- 200 a year, for a delivery robot with two sprung driven wheels.
- Job: a trailing arm that holds a hub motor's axle and lets the wheel rise and fall 10 mm.
- Datum: y rearward from the axle, z up from the floor.
- Pivot at y -80, z 46: a 10 mm shoulder screw in two pressed bushes, 16 mm outside, with flanges 3 mm thick, in a fork with a 31.4 mm gap.
- Axle at z 70: 15 mm diameter, level flats 12 mm apart. A steel clamp plate under it has M6 threads at y ±21.
- Spring, 25 mm outside, stands at y 70, z 50, with up to 83 N. A rubber buffer with an M6 stud sits inside it.
- An 8 mm anti-roll bar comes from the front at z 82 and ends at y -30. It must not turn or slip out.
- Frame underside at z 100, over the pivot and the spring only. From y -59 to 52 the frame is cut away above the arm, which rises into that gap.
- Worst load: 420 N up at the tyre, whose middle is 57 mm outboard of the arm's middle; 12 N m motor torque.

Pivot, axle, bar and spring must keep their places to each other, so I mill the arm as one piece from 6061-T6 plate. The fork's gap, less two flanges and 0.4 mm play, leaves 25 mm for its width.

The axle slot is 15.2 mm wide and open below, so the wheel goes in from underneath. Its roof bears on the upper flat. The arm's lower face stops 0.3 mm above the lower flat, so the clamp plate grips the axle before it meets the arm.

The tyre's offset twists the arm with 420 N x 57 mm = 24 N m. At the neck behind the pivot, about 17 by 25 mm, that is some 14 MPa, far below yield. The tail is 10 mm thick and drops to z 50 to seat the spring, with an M6 hole for the buffer.

The bar enters an 8.1 mm socket, 22 mm deep, and an M5 set screw from above holds it. Inner corners have 3.1 mm radius or more, which a 6 mm cutter can follow.

The part in FreeCAD (millimetres):

```python
"""Rocker arm. From the front: the pivot, the socket of the anti-roll bar, the slot for the flats of the motor's axle, and the tail on which the spring stands."""

import math
import FreeCAD as App
import Part
from FreeCAD import Vector

WHEEL_R = 70
AXLE_D = 15
AXLE_FLATS = 12
ARM_W = 25
PIVOT_Y = -80
PIVOT_Z = 46
ARM_BOSS = 14
ARM_ROUND = 10
ARM_CORNER = 5.5
ARM_RISE, ARM_FRONT = {1: 20, -1: 38}, -50  # the slopes of its upper and lower edge
ARM_TOP, ARM_BLOCK, ARM_WEB, ARM_TAIL, ARM_END = 92, 32, (36, 50), 10, 85
SPRING_Y = 70
SPRING_Z = 50
ROLL_BAR_Z = 82
ROLL_BAR_GRIP = 20
ROLL_BAR_HOLE = 8.1
ROLL_BAR_HOLE_L = 22
SET_SCREW_D = 5
SET_SCREW_Y = ARM_FRONT + ROLL_BAR_GRIP / 2
AXLE_SLOT_R = 3.1
CLAMP_GAP = 0.3
CLAMP_SCREW = 21
BUSH_D = 16
EDGE_BREAK = 0.5
SIDES = (1, -1)


def cos(a):
    return math.cos(math.radians(a))


def tan(a):
    return math.tan(math.radians(a))


def turns(corners):
    """Each inner corner of a line: its point, the ways in and out, and the angle that it turns."""
    points = [Vector(0, *c[:2]) for c in corners]
    for a, b, c in zip(points, points[1:], points[2:]):
        way_in, way_out = (b - a).normalize(), (c - b).normalize()
        yield b, way_in, way_out, math.degrees(way_in.getAngle(way_out))


def bent_line(corners):
    """Straights and tangent arcs through corners (y, z, radius); the two ends have no radius."""
    edges, at = [], Vector(0, *corners[0][:2])
    for (point, way_in, way_out, angle), corner in zip(turns(corners), corners[1:]):
        radius = corner[2]
        reach = radius * tan(angle / 2)
        start, end = point - way_in * reach, point + way_out * reach
        middle = point + (way_out - way_in).normalize() * (radius / cos(angle / 2) - radius)
        if (start - at).Length > 1e-6:
            edges.append(Part.LineSegment(at, start).toShape())
        edges.append(Part.Arc(start, middle, end).toShape())
        at = end
    return [*edges, Part.LineSegment(at, Vector(0, *corners[-1][:2])).toShape()]


def closed(corners):
    return Part.Face(Part.Wire(bent_line([*corners, corners[0]])))


CLEAR = {3: 3.4, 4: 4.5, 5: 5.5, 6: 6.6}


def arm_edge(way, y):
    """The point at y on the edge that rises from the pivot's boss: the upper one, or with way -1 the lower."""
    return y, PIVOT_Z + way * ARM_BOSS / cos(ARM_RISE[way]) + (y - PIVOT_Y) * tan(ARM_RISE[way])


ARM_SEAT, AXLE_SLOT, TAIL_Z = WHEEL_R - AXLE_FLATS / 2 + CLAMP_GAP, AXLE_D / 2 + 0.1, SPRING_Z - ARM_TAIL
ARM_KNEE = PIVOT_Y + (ARM_SEAT - arm_edge(-1, PIVOT_Y)[1]) / tan(ARM_RISE[-1])
SLOT_LINE = [(-AXLE_SLOT, ARM_SEAT, 0.5), (-AXLE_SLOT, WHEEL_R + AXLE_FLATS / 2, AXLE_SLOT_R), (AXLE_SLOT, WHEEL_R + AXLE_FLATS / 2, AXLE_SLOT_R), (AXLE_SLOT, ARM_SEAT, 0.5)]
ARM_LINE = [(CLAMP_SCREW, ARM_SEAT), (ARM_WEB[0], ARM_SEAT, ARM_CORNER), (ARM_WEB[0], TAIL_Z, ARM_CORNER), (ARM_END, TAIL_Z, 2), (ARM_END, SPRING_Z, 2),
            (ARM_WEB[1], SPRING_Z, ARM_CORNER), (ARM_WEB[1], WHEEL_R, ARM_ROUND), (ARM_BLOCK, ARM_TOP, ARM_ROUND), (ARM_FRONT, ARM_TOP, 2), (*arm_edge(1, ARM_FRONT), ARM_CORNER),
            *((*arm_edge(way, PIVOT_Y - ARM_BOSS), ARM_BOSS) for way in SIDES), (ARM_KNEE, ARM_SEAT, ARM_CORNER)]

profile = closed([*ARM_LINE, *SLOT_LINE])
profile.translate(Vector(-ARM_W / 2, 0, 0))
arm = profile.extrude(Vector(ARM_W, 0, 0))
arm = arm.cut(Part.makeCylinder(BUSH_D / 2, ARM_W, Vector(-ARM_W / 2, PIVOT_Y, PIVOT_Z), Vector(1, 0, 0))).removeSplitter()
arm = arm.makeChamfer(EDGE_BREAK, [e for e in arm.Edges if isinstance(e.Curve, Part.Circle) and abs(e.Curve.Radius - BUSH_D / 2) < 1e-3])

holes = [Part.makeCylinder(CLEAR[6] / 2, 2 * ARM_TOP, Vector(0, y, 0)) for y in (CLAMP_SCREW, -CLAMP_SCREW)]
holes.append(Part.makeCylinder(3, 2 * ARM_TOP, Vector(0, SPRING_Y, 0)))

socket, inward = Vector(0, ARM_FRONT, ROLL_BAR_Z), Vector(0, 1, 0)
sink_r = ROLL_BAR_HOLE / 2 + EDGE_BREAK
holes.append(Part.makeCylinder(ROLL_BAR_HOLE / 2, ROLL_BAR_HOLE_L, socket, inward))
holes.append(Part.makeCone(sink_r, 0, sink_r, socket, inward))
holes.append(Part.makeCylinder(SET_SCREW_D / 2, ARM_TOP - ROLL_BAR_Z, Vector(0, SET_SCREW_Y, ROLL_BAR_Z)))

for hole in holes:
    arm = arm.cut(hole)

result = arm.removeSplitter()
Part.show(result)
```
